The pole stops and attracts the armature of a pilot valve, lets the pilot air out and anchors the coil housing. 3,000 a year. Datum: pilot cover face, z toward the coil.

- Core tube: bore 8.5 mm, ends at z=28; outside 9.85 mm, but 9.65 over its last millimetre. The joint must be gas-tight.
- Armature: 8.4 mm across, end at z=22.35 at rest, lifts 0.7 mm. A 3 mm rubber pad, flush in that end, must then shut the exhaust.
- Yoke: 10 mm eye from z=31.1 to 33.
- Housing: 10 mm bore round the core tube from z=3.3 to 9.75, and 6.5 mm bore from z=33.25 to 39.8, each a flame joint with at most 0.2 mm gap; after the second, an 8 mm recess for an O-ring of 1 mm cord.
- Retainer: seats at z=41.2; thread M5 x 0.5 from 41.9 to 47.4, where its air outlet begins. It pulls with 1,200 N.
- A filter disc, 3 x 1.5 mm, guards the outlet.

Flux and corrosion together call for ferritic stainless 430, turned from bar. The face lies at z = 23.05, which gives the 0.7 mm lift. A nozzle 1.3 mm across stands 0.25 mm proud of it and sinks into the pad, so the exhaust shuts before steel meets steel. The squeezed rubber also helps to throw the armature off.

An 8.51 mm spigot, nearly 5 mm long, presses into the tube and lines up both flame joints. A 9.65 mm neck matches the tube's, so the weld bead stays below the outside.

The stem is 6.35 mm, 0.15 less than the housing's bore. Spigot and stem are cut in one chucking.

Only 6.8 mm of the exhaust is drilled at 1 mm; from the other end a 2.2 mm hole meets it, with a seat for the filter. The thread relief, 4.3 mm outside, is the weakest section: 1,200 N on 10.7 mm² is 112 MPa.

The model, in FreeCAD:

```python
"""Fixed pole."""

import FreeCAD as App
import Part
from FreeCAD import Vector

GRIP = 0.03
BREAK = 0.3
M5 = 5
SEAT_D = 1.3
SEAT_DEPTH = 10
ORIFICE = 1
CORE_BORE = 10
TUBE_ID = 8.5
TUBE_END = 28
STEM_BORE, FLAME_GAP = 6.5, 0.15  # both flame paths are over 6 long, where gas group IIB allows a gap of 0.2
TUBE_D, STEM_D = CORE_BORE - FLAME_GAP, STEM_BORE - FLAME_GAP
LIFT = 0.7
BITE = 0.15
NOZZLE = 0.25
ARMATURE_L = 32.5
ARMATURE_Z = -SEAT_DEPTH - BITE
POLE_Z = ARMATURE_Z + ARMATURE_L + LIFT
NOZZLE_Z = POLE_Z - NOZZLE
SPIGOT_D, WELD_D, WELD_L = TUBE_ID + 0.01, TUBE_D - 0.2, 1  # the tight spigot lines up both flame paths; the weld lies in a shallow neck
POLE_SHOULDER, VENT_D, VENT_DEPTH, STEM_RELIEF_D, STEM_RELIEF, STEM_THREAD = 32.7, 2.2, 17, 4.3, 1.3, 3.9
FILTER_D, FILTER_T = 3, 1.5  # a sintered disc in the stem's end keeps dirt and spray out of the pilot
COIL_GAP = 2
BOSS_END = -43.7
RETAINER_T = 4.5
RETAINER_Z = COIL_GAP - BOSS_END - RETAINER_T
STEM_SHOULDER = RETAINER_Z + 0.2
STEM_END = STEM_SHOULDER + STEM_RELIEF + STEM_THREAD


def reamed(d, depth):
    """The steps of a blind reamed hole."""
    return (d, depth), (round(d) - 0.2, depth + 0.6)


profile = [
    (0, NOZZLE_Z),
    (SEAT_D / 2, NOZZLE_Z),
    (SEAT_D / 2 + NOZZLE, POLE_Z),
    (SPIGOT_D / 2 - BREAK, POLE_Z),
    (SPIGOT_D / 2, POLE_Z + BREAK),
    (SPIGOT_D / 2, TUBE_END),
    (WELD_D / 2, TUBE_END),
    (WELD_D / 2, TUBE_END + WELD_L),
    (TUBE_D / 2, TUBE_END + WELD_L),
    (TUBE_D / 2, POLE_SHOULDER - BREAK),
    (TUBE_D / 2 - BREAK, POLE_SHOULDER),
    (STEM_D / 2, POLE_SHOULDER),
    (STEM_D / 2, STEM_SHOULDER - BREAK),
    (STEM_D / 2 - BREAK, STEM_SHOULDER),
    (STEM_RELIEF_D / 2, STEM_SHOULDER),
    (STEM_RELIEF_D / 2, STEM_SHOULDER + STEM_RELIEF),
    (M5 / 2, STEM_SHOULDER + STEM_RELIEF),
    (M5 / 2, STEM_END - BREAK),
    (M5 / 2 - BREAK, STEM_END),
    (0, STEM_END),
    (0, NOZZLE_Z),
]
wire = Part.makePolygon([Vector(r, 0, z) for r, z in profile])
pole = Part.Face(wire).revolve(Vector(0, 0, 0), Vector(0, 0, 1), 360)

# pilot exhaust
for d, depth in (*reamed(FILTER_D - GRIP, FILTER_T), (VENT_D, VENT_DEPTH), (ORIFICE, STEM_END)):
    pole = pole.cut(Part.makeCylinder(d / 2, depth, Vector(0, 0, STEM_END - depth)))

result = pole
Part.show(result)
```
